A robot's wrist turns in a fork, and this part is its pivot on the undriven side. It also carries an 8 mm shaft that spins inside it at up to 8,333 rpm. Distances run along the pivot axis from the wrist's centre. The part stands on a shim at 21.5 mm, in a 46 mm recess with four M3 threads on a 39.5 mm circle; the wrist's side face is at 28 and the fork begins at 29. The fork's bearing, 25 × 37 × 7, has its inner ring from 31 to 38 mm, and a wall with a 32 mm hole follows at 39.5. The spinning shaft runs in two 8 × 16 × 5 bearings. The first starts at 21.5 mm, and a spacer 10.5 mm across and 7.00 mm long parts their inner rings; it is picked in steps of 0.02 mm to be 0.04 mm longer than this part's web between them. Shaft end play should be 0.04 mm. The fork's bearing carries up to 0.9 kN. Make 4,000 a year.

Every working surface is round about one axis, so this is a turned part with four drilled holes. Stress is low: 0.9 kN acting 10 mm from the flange gives 9 N m on a 28 mm neck with a 16 mm bore, about 5 MPa. Aluminium therefore serves and keeps the wrist light. I choose 7075-T6 for its hardness under the bearing rings.

The flange is 3 mm thick. An M3 cap head on it ends at 27.5 mm, inside the wrist's face. The neck's shoulder at 31 mm sets the fork bearing's inner ring, which is pressed on by 0.01 mm. The journal ends at 39 mm, 0.5 mm short of the wall.

The small bearings slide into seats at both ends of the bore. The web between the seats is 6.96 mm long against the 7.00 mm spacer, which gives the shaft 0.04 mm of end play beyond the bearings' own. For that the outer rings must be free to slide off the web: seats of 15.99 mm would grip them, and the longer spacer would then take 0.04 mm out of the bearings' own play and might load the balls. Both seats are therefore bored to 16.02 ± 0.005 mm. The fork bearing's 0.01 mm press, round the outer seat, closes it by about 0.005 mm, which still leaves a 16.00 mm ring at least 0.01 mm of play. The load stands still on these outer rings, so they may sit loose. The web's 14 mm bore clears the spinning spacer.

The model, in CadQuery:

```python
"""Wrist trunnion. z = 0 is the flange's face on the shim, 21.5 from the wrist's centre; z runs outward to the fork."""

import cadquery as cq

LEAD = 0.5
FIT = 0.02
PRESS = 0.01
SLIP = 0.02  # on the diameter: play of the small bearings' outer rings, which must slide off the web
CLEAR = {3: 3.4, 4: 4.5, 5: 5.5, 6: 6.6}
MITRE_BACK = 21.5
BEARING = {"6805": (25, 37, 7), "688": (8, 16, 5)}  # bore, outside, width
TRUNNION, JOURNAL = (46, MITRE_BACK, 24.5), (31, 39)  # flange diameter, from, to
TRUNNION_BOLTS = (4, 39.5, 3, 45)  # count, circle, size, start
SPACER, CROSS_PLAY = (8.1, 10.5, 7), 0.04  # bore, outside, length

flange, journal, (_, seat, width) = TRUNNION[0] / 2 - FIT, (BEARING["6805"][0] + PRESS) / 2, BEARING["688"]
thick, shoulder, end = (x - TRUNNION[1] for x in (TRUNNION[2], *JOURNAL))
seat, web = seat + SLIP, width + SPACER[2] - CROSS_PLAY

# a turning profile of (radius, z)
profile = [
    (flange, 0), (flange, thick), (journal + 1.5, thick), (journal + 1.5, shoulder), (journal, shoulder), (journal, end), (seat / 2, end),
    (seat / 2, web), (seat / 2 - 1, web), (seat / 2 - 1, width), (seat / 2, width), (seat / 2, 0),
]

# turned piece with lead-in chamfers at both ends, outside and in the bore
trunnion = (
    cq.Workplane("XZ")
    .polyline(profile).close()
    .revolve(360, (0, 0, 0), (0, 1, 0))
    .faces("<Z or >Z").edges().chamfer(LEAD)
)

count, circle, size, start = TRUNNION_BOLTS
holes = (
    cq.Workplane("XY")
    .polarArray(circle / 2, start, 360, count)
    .circle(CLEAR[size] / 2)
    .extrude(thick)
)

result = trunnion.cut(holes)
```
